Please design the wall at the hot end of a 2U server, 50,000 a year. Air leaves through it at up to 55 °C; loads are by hand only. Datum: x from the middle, y rearward from the rack posts' face, z from the underside, mm.

It stands at y 722, from the rear drive cage (x −100.2) to the chassis wall (x 214), on the floor (z 1). Sockets stand on z 7: network 16 × 13.4 at x 10, 68, 88, 108; USB 14.5 × 7 at 130, 150; video 31 × 12.5 at −20.

Two card cages drop in from above, their backs against it from z 21 up. From their left edges, x −87 and 52: card brackets' toes at −3.7 to 0, y 720.2 to 721; card openings at 7.5 to 107.5; a fold at 114.5 to 115.5, out to y 735, from z 17 up; roof underside z 82, with an M3 screw at 124.5, y 733.

The lid's seal, y 715.5 to 722.5, bears at z 83 beside the cages. An earthing lug needs two M5 threads 15.9 apart.

Because the card cages come from above with a fold sticking out behind, their two windows are open at the top. Each is 114.5 wide and starts at z 23, so the cage's back overlaps the panel by 2. One corner of each goes down to 16.5 for the fold.

What remains is a low strip with three posts, which needs stiffness. It is 1 mm galvanised steel, stamped, with flanges turned rearward along the floor and the right wall for spot welds. The post between the windows is 24.5 wide. It has a 2 mm deep bead and carries the lug's two clinched M5 nuts.

The left post, 15.7 wide with a column of holes, has no bead or weld. Flat, its section beside a hole would be 10.9 × 1² / 6 = 1.8 mm³, and with the cage out about 8 N at its top, 58 higher, would bend it for good (at 250 MPa). So its left edge has a flange 8 deep, turned rearward from z 5 to 78; that raises the 8 N to about 60 N, as the angle also bends sideways.

Short flanges at z 81 to 82 lie under the cages' roofs and hold the M3 nuts. The panel's two ends rise to 83 to meet the seal. Upright or turned rearward, they would stand under only its last 0.5, which a small error of place takes away, and a rearward bend would still be 0.7 low there. So both ends have their top edges turned forward to y 714, at z 82 to 83, flat under 5.5 of the seal's 7. The left one stops at x −88, clear of the cage, and from y 719 rearward already at x −92, clear of the brackets' toes that come down with it. Beside that notch 3.5 of the seal still bears, and an upright tab closes the wall behind the toes.

Socket openings are 0.8 larger than the sockets. The free areas have 4.8 square holes at 6 pitch, about 64% open, with 1.2 webs that the die can pierce.

The part in CadQuery (millimetres):

```python
"""Rear panel."""

import cadquery as cq

T = 1
SIDES = (-1, 1)
NUTS = {3: (4.2, 6.3, 1.5), 5: (6.4, 8.7, 2)}  # self-clinching: shank, body, height
HALF = 215
RIM = 86
PANEL = 722
REAR = 738
EARTH_NUTS = [(38.5, 48 + s * 15.9 / 2) for s in SIDES]  # for a two-hole earthing lug, M5 at 5/8 inch
REAR_X = -118.95
REAR_HALF = 17.75
BOARD_TOP = 7
PORTS = {"Network jack": (10, 68, 88, 108), "USB socket": (130, 150), "Video socket": (-20,)}
PORT_SIZES = {"Network jack": (16, 13.4), "USB socket": (14.5, 7), "Video socket": (31, 12.5)}
RISER_XS = (-87, 52)
RISER_W = 134
RISER_TOP = 83
RISER_LEDGE = 115.5
RISER_SCREW = (124.5, 733)


def block(x0, x1, z0, z1):
    """A rectangle of the panel's sheet."""
    return cq.Workplane("XY").box(x1 - x0, T, z1 - z0, centered=False).translate((x0, PANEL, z0))


def slots(places, u, v, r=0.5):
    """Cutters for rounded openings through the panel, placed in (x, z)."""
    return (
        cq.Workplane("XZ", origin=(0, PANEL, 0))
        .pushPoints(places)
        .rect(u, v)
        .extrude(-T)
        .edges("|Y")
        .fillet(r)
    )


def folded(plane, corner, ends, start, end, t=T, r=1):
    """Sheet with one bend at an inside radius of r thicknesses.

    Its outside faces meet at the corner; the two legs reach to the ends.
    """
    (a, b), (u, v) = corner, ends
    i = 1 if u > a else -1
    j = 1 if v > b else -1
    outer = (r + 1) * t
    return (
        cq.Workplane(plane)
        .workplane(offset=start)
        .moveTo(u, b)
        .lineTo(a + i * outer, b)
        .tangentArcPoint((a, b + j * outer), relative=False)
        .lineTo(a, v)
        .lineTo(a + i * t, v)
        .lineTo(a + i * t, b + j * outer)
        .tangentArcPoint((a + i * outer, b + j * t), relative=False)
        .lineTo(u, b + j * t)
        .close()
        .extrude(end - start)
    )


left, right, top = REAR_X + REAR_HALF + T + 0.5, HALF - T, RISER_TOP - T

panel = (
    folded("YZ", (PANEL, T), (REAR, top - 2 * T), left + 3 * T, right - 3 * T)
    .union(folded("XY", (right, PANEL), (right - 6, REAR), 5, top - 4))
    .union(folded("XY", (left, PANEL), (left + 6, PANEL + 8), 5, top - 4))  # stiffens the left post
    # both ends turn forward under the lid's gasket; the left one is notched for the brackets' toes
    .union(folded("YZ", (PANEL + T, RISER_TOP), (PANEL - 8, top - 5), RISER_XS[1] + RISER_W + 2, right - 3 * T))
    .union(folded("YZ", (PANEL + T, RISER_TOP), (PANEL - 8, top - 3), left, RISER_XS[0] - 1))
    .cut(cq.Workplane("XY").box(4, 4, 3, centered=False).translate((RISER_XS[0] - 5, PANEL - 3, top - 2)))
    .union(block(RISER_XS[0] - 4, RISER_XS[0] + 3, top - 3, RISER_TOP))  # closes the wall behind the toes
)

for x, end in zip(RISER_XS, (RISER_XS[1] + 3, RISER_XS[1] + RISER_W)):
    screw_hole = (
        cq.Workplane("XY", origin=(x + RISER_SCREW[0], RISER_SCREW[1], top - T))
        .circle(NUTS[3][0] / 2)
        .extrude(T)
    )
    panel = (
        panel.union(folded("YZ", (PANEL, top), (REAR, top - 5), x + RISER_LEDGE + 4, end))
        .cut(block(x + 3, x + RISER_LEDGE + 2, 23, RIM))
        .cut(block(x + RISER_LEDGE - 4, x + RISER_LEDGE + 2, 16.5, RIM))
        .cut(screw_hole)
    )

panel = panel.cut(
    cq.Workplane("XZ", origin=(0, PANEL, 0)).pushPoints(EARTH_NUTS).circle(NUTS[5][0] / 2).extrude(-T)
)

# stiffens the strip between the risers
l, w, h = 64, 3, 2
boss = (
    cq.Workplane("ZX", origin=(RISER_XS[1] - 2.5, PANEL + T, 41))
    .placeSketch(cq.Sketch().rect(l + 2 * h, w + 2 * h).vertices().fillet(T + h))
    .extrude(h, taper=45)
)
panel = panel.union(boss).cut(boss.translate((0, -T, 0)))

for name, (w, h) in PORT_SIZES.items():
    panel = panel.cut(slots([(x, BOARD_TOP + h / 2) for x in PORTS[name]], w + 0.8, h + 0.8))

vents = [(175.5 + 6 * i, 9 + 6 * k) for i in range(6) for k in range(12)]
vents += [(6 * i - 92, 9 + 6 * k) for i in range(9) for k in range(2 if i else 12)]
panel = panel.cut(slots(vents, 4.8, 4.8))

result = panel
```
